This toothed segment tips the camera platform of a motorized head. With the pivot as centre and angles from the part's own zero line, a brass pinion of 20 teeth, module 0.8 and 7 mm width works at 42.45 mm from the pivot, from −8° to +22°, at a pitch ratio of 4.3; fixed radial stops meet the part's edges at −14.65° and +27.2°, between 23 and 33 mm radius. It lies flat on the platform's cheek, round a 7.48 mm spigot at the pivot, with a 2.5 mm dowel at (13.48, −0.71) mm and M3 screws at (9.35, 6.52) and (8.62, −7.46), and swings in a slot that leaves 2.1 mm from the cheek's face. It must pass 1.2 N m, greased, indoors; yearly need 3,000.

A ratio of 4.3 on 20 teeth means 86 teeth to the full circle, with a pitch radius of 34.4 mm. The load there is 1.2 / 0.0344 = 35 N.

The slot leaves room for thin sheet only, so I take 1.5 mm steel. Tooth stress is 35 / (1.5 × 0.8 × 0.4) = 73 MPa, about half of DC01's lowest yield. The blank is laser-cut and the teeth are hobbed in a stack, centred on the reamed bore and dowel hole, so the pitch line runs true to the pivot.

Ten teeth are enough. At the pitch circle their last flanks lie 5.6° and 4.1° past the ends of the pinion's travel, and contact ends within 3.7° of the line of centres.

From 22 mm radius outward both edges are straight and radial, at the two stop angles, so they land flat on the stops. Inside that the plate widens to 24 mm at the screws, then narrows to an 8 mm radius round the 7.5 mm bore. The M3 holes are 3.4 mm, because the bore and dowel do the locating.

The model, in build123d:

```python
"""Tilt sector. Centred on the spigot at the pivot, dowelled and bolted to the platform's cheek; X is the zero line, and the face at z = SHEET_T lies on the cheek. Its radial edges meet the fixed stops."""

from math import acos, cos, degrees, pi, radians, sin, tan
from build123d import *

TILT_POSE = 7
DRAFT = 0.6  # degrees; the holes here have none
SHEET_T = 1.5
WORM_M = 0.8
DOWEL_D = 2.5
DOWEL_FREE = DOWEL_D + 0.02
CUT_BACKLASH = 0.04
SECTOR_TEETH = 86
SECTOR_SPAN = (-3, 6)
CROSS_ANGLE = 10
SECTOR_EDGES = [(k + s * 0.5) * 360 / SECTOR_TEETH for k, s in zip(SECTOR_SPAN, (-1, 1))]
CHEEK_Y = 30
PIVOT_TAIL_D = 7.5
SECTOR_SCREWS, SECTOR_DOWEL = ((-7, -9), (7, -9)), (0, -13.5)
CUT = Mode.SUBTRACT


def polar(r, angle):
    return r * cos(radians(angle)), r * sin(radians(angle))


def post(at, way, d, length, mode=Mode.ADD, draft=DRAFT):
    """A round boss or hole that starts at a point with diameter d and narrows along its way."""
    plane, tip = Plane(at, z_dir=way), d / 2 - length * tan(radians(draft))
    add(Solid.make_cone(d / 2, tip, length, plane) if draft else Solid.make_cylinder(d / 2, length, plane), mode=mode)


def bore(at, way, d, length):
    post(at, way, d, length, CUT, 0)


def gear(module, teeth, backlash, shift=0.0, addendum=1.0, dedendum=1.25):
    """A 20 degree involute outline with a tooth on +X."""
    pitch_r, pressure = module * teeth / 2, radians(20)
    base, tip, root = pitch_r * cos(pressure), pitch_r + module * (addendum + shift), pitch_r - module * (dedendum - shift)
    involute = lambda a: tan(a) - a
    thick = module * (pi / 2 + 2 * shift * tan(pressure)) - backlash
    half = lambda r: degrees(thick / (2 * pitch_r) + involute(pressure) - involute(acos(min(base / r, 1))))
    low, step, edges = max(base, root), 360 / teeth, []
    for k in range(teeth):
        at = lambda r, hand: polar(r, k * step + hand * half(r))
        for hand in (-1, 1):
            edges.append(Edge.make_three_point_arc(at(low, hand), at((low + tip) / 2, hand), at(tip, hand)))
            if low > root:
                edges.append(Edge.make_line(at(root, hand), at(low, hand)))
        edges.append(Edge.make_line(at(tip, -1), at(tip, 1)))
        edges.append(Edge.make_line(at(root, 1), polar(root, (k + 1) * step - half(root))))
    return Face(Wire(edges))


MESH_ANGLE = CROSS_ANGLE - TILT_POSE  # from the platform's plumb line to the pinion
SECTOR_SEAT = Location(Plane((0, CHEEK_Y - SHEET_T, 0), x_dir=(-sin(radians(MESH_ANGLE)), 0, -cos(radians(MESH_ANGLE))), z_dir=(0, 1, 0)))
*SECTOR_HOLES, SECTOR_DOWEL_HOLE = [tuple((SECTOR_SEAT.inverse() * Pos(x, CHEEK_Y, z)).position)[:2] for x, z in (*SECTOR_SCREWS, SECTOR_DOWEL)]
SECTOR_TIP = WORM_M * (SECTOR_TEETH / 2 + 1)
SECTOR_HUB_R, SECTOR_STOP_R, SECTOR_HOLE_D = 8, 22, 3.4


def sector_blank(tip=SECTOR_TIP):
    a0, a1 = SECTOR_EDGES
    corners = [polar(tip, a1), polar(SECTOR_STOP_R, a1), (8, 11.5), (0, SECTOR_HUB_R)], [(0, -SECTOR_HUB_R), (9, -12.5), polar(SECTOR_STOP_R, a0), polar(tip, a0)]
    lines = [Edge.make_line(p, q) for run in corners for p, q in zip(run, run[1:])]
    return Face(Wire([*lines, Edge.make_three_point_arc((0, SECTOR_HUB_R), (-SECTOR_HUB_R, 0), (0, -SECTOR_HUB_R)), Edge.make_three_point_arc(polar(tip, a0), (tip, 0), polar(tip, a1))]))


with BuildPart() as part:
    extrude(sector_blank(SECTOR_TIP + 1), SHEET_T, dir=(0, 0, 1))
    extrude(gear(WORM_M, SECTOR_TEETH, CUT_BACKLASH), SHEET_T, dir=(0, 0, 1), mode=Mode.INTERSECT)
    bore((0, 0, 0), (0, 0, 1), PIVOT_TAIL_D, SHEET_T)
    bore((*SECTOR_DOWEL_HOLE, 0), (0, 0, 1), DOWEL_FREE, SHEET_T)
    for x, y in SECTOR_HOLES:
        bore((x, y, 0), (0, 0, 1), SECTOR_HOLE_D, SHEET_T)

result = part.part
```
